Between each sliding jaw of a robot gripper and its steel finger goes an adapter, 200 a year. Datum is the middle of the jaw's face, with y pointing outward along its travel. The jaw is 48 mm long and 18 mm wide, with M5 threads 10 mm deep at y = ±16 and 4 mm dowel holes 6 mm deep at y = ±6. The finger seats 30 mm above the jaw. Its foot covers y = −11 to 56, with dowel holes in line with the jaw's and M6 × 20 screws at y = 32 and 48 through 12 mm of foot. It grips with 540 N, up to 104 mm above the jaw. The next obstacle is at y = 87. The robot carries four, so weight counts.

The grip force tips the adapter with 540 N × 0.104 m = 56 N m about the jaw's outer end. The inner M5 screw takes most of that, about 1.4 kN, which is well within its preload.

Milled 6061 weighs about 0.24 kg where steel would weigh 0.7 kg. It is black anodised. The block is 30 mm wide and 30 mm high, and runs from y = −30 to past the finger's foot; a tail 18 mm high goes on to y = 84.

The M5 heads are sunk, since the finger lies over one of them, and keep 12 mm of metal underneath. The 4 mm dowel holes go right through, so one pair of pins lines up jaw, adapter and finger. The M6 threads are 10 mm deep for 8 mm of screw. Each side also has an M5 thread.

The part in build123d (millimetres):

```python
"""Finger carrier."""

import math
from collections import namedtuple
from build123d import *

CARRIER_H = 30
X, Y, Z = Vector(1, 0, 0), Vector(0, 1, 0), Vector(0, 0, 1)
SIDES = (-1, 1)
CLEARANCE = {3: 3.4, 4: 4.5, 5: 5.5, 6: 6.6, 8: 9, 10: 11, 12: 13.5, 16: 18}
PITCH = {3: 0.5, 4: 0.7, 5: 0.8, 6: 1, 8: 1.25, 10: 1.5, 12: 1.75, 16: 2}
FINE = {8: 1, 10: 1, 12: 1, 16: 1.5}  # pitches of fine threads; this part has none


def facing(at, way, turn=0):
    """A place at a point, with its z along way."""
    return Plane(at, x_dir=Y if abs(way.X) > 0.9 else X, z_dir=way).location * Rot(0, 0, turn)


def outline(corners, plane=Plane.XY):
    """A face through corners (u, v) or (u, v, radius)."""
    with BuildSketch() as s:
        Polygon(*[c[:2] for c in corners], align=None)
        for c in corners:
            if len(c) > 2:
                fillet(s.vertices().sort_by_distance((*c[:2], 0))[0], c[2])
    face = s.face()
    return plane * (face if face.normal_at().Z > 0 else -face)


def oblong(u0, u1, v0, v1, radius=0, plane=Plane.XY):
    return outline([(u, v, radius) if radius else (u, v) for u, v in ((u0, v0), (u1, v0), (u1, v1), (u0, v1))], plane)


def turned(profile, place=Location(), mode=Mode.ADD):
    """Revolves corners (radius, z) about the z of place."""
    with BuildPart(mode=Mode.PRIVATE) as p:
        revolve(outline(profile, Plane.XZ), Axis.Z)
    add(place * p.part, mode=mode)


Cut = namedtuple("Cut", "kind points way d depth")
LEAD_IN, THREADS = 0.5, {"tap": PITCH, "fine": FINE}


def cut(kind, at, way, d, depth):
    return Cut(kind, [Vector(p) for p in at] if isinstance(at, list) else [Vector(at)], way, d, depth)


def machine(cuts):
    for kind, points, way, d, depth in cuts:
        if kind == "face":
            extrude(oblong(-d[0] / 2, d[0] / 2, -d[1] / 2, d[1] / 2, 0, Plane(facing(points[0], way))), depth, mode=Mode.SUBTRACT)
            continue
        if kind == "slot":
            with BuildSketch(mode=Mode.PRIVATE) as slot:
                SlotCenterToCenter(*d, rotation=90)
            extrude(facing(points[0], way) * slot.face(), depth, dir=-way, mode=Mode.SUBTRACT)
            continue
        if kind == "spigot":
            turned([(d[0] / 2, 0), (d[1] / 2, 0), (d[1] / 2, depth), (d[0] / 2, depth)], facing(points[0], way), Mode.SUBTRACT)
            continue
        if kind in THREADS:
            core, floor = (d - THREADS[kind][d]) / 2, -depth - 2 * THREADS[kind][d]
            profile = [(d / 2, 0), (d / 2, -depth), (core, -depth), (core, floor), (0, floor)]
        elif kind == "taper":
            profile = [(d / 2 + depth * math.tan(math.radians(30)), 0), (d / 2, -depth), (0, -depth)]
        elif kind == "bore":
            profile = [(d / 2 + LEAD_IN, 0), (d / 2, -LEAD_IN), (d / 2, -depth), (0, -depth)]
        else:
            profile = [(d / 2, 0), (d / 2, end := depth if kind == "seat" else -depth), (0, end)]
        tool = Solid.revolve(outline([(0, 0), *profile], Plane.XZ), 360, Axis.Z)
        add([facing(p, way) * tool for p in points], mode=Mode.SUBTRACT)


JAW_DOWEL_D = 4
JAW_DOWELS_Y = (-6, 6)
CARRIER_T = 30
CARRIER_SIDE_SCREWS = [facing((side * CARRIER_T / 2, 27, 12), side * X) for side in SIDES]
CARRIER_CUTS = [cut("seat", [(0, v, 12) for v in (-16, 16)], Z, 10, CARRIER_H - 12), cut("drill", [(0, v, 12) for v in (-16, 16)], Z, CLEARANCE[5], 12), cut("tap", [(0, v, CARRIER_H) for v in (32, 48)], Z, 6, 10),
                cut("ream", [(0, v, CARRIER_H) for v in JAW_DOWELS_Y], Z, JAW_DOWEL_D, CARRIER_H + 1), *[cut("tap", at.position, Plane(at).z_dir, 5, 10) for at in CARRIER_SIDE_SCREWS]]
CARRIER_PLAN = [(-30, 0), (50, 0), (58, 8, 7), (84, 8), (84, CARRIER_H - 4), (60, CARRIER_H - 4, 7), (56, CARRIER_H), (-30, CARRIER_H)]

with BuildPart() as p:
    extrude(outline(CARRIER_PLAN, Plane.YZ), CARRIER_T / 2, both=True)
    machine(CARRIER_CUTS)

result = p.part
```
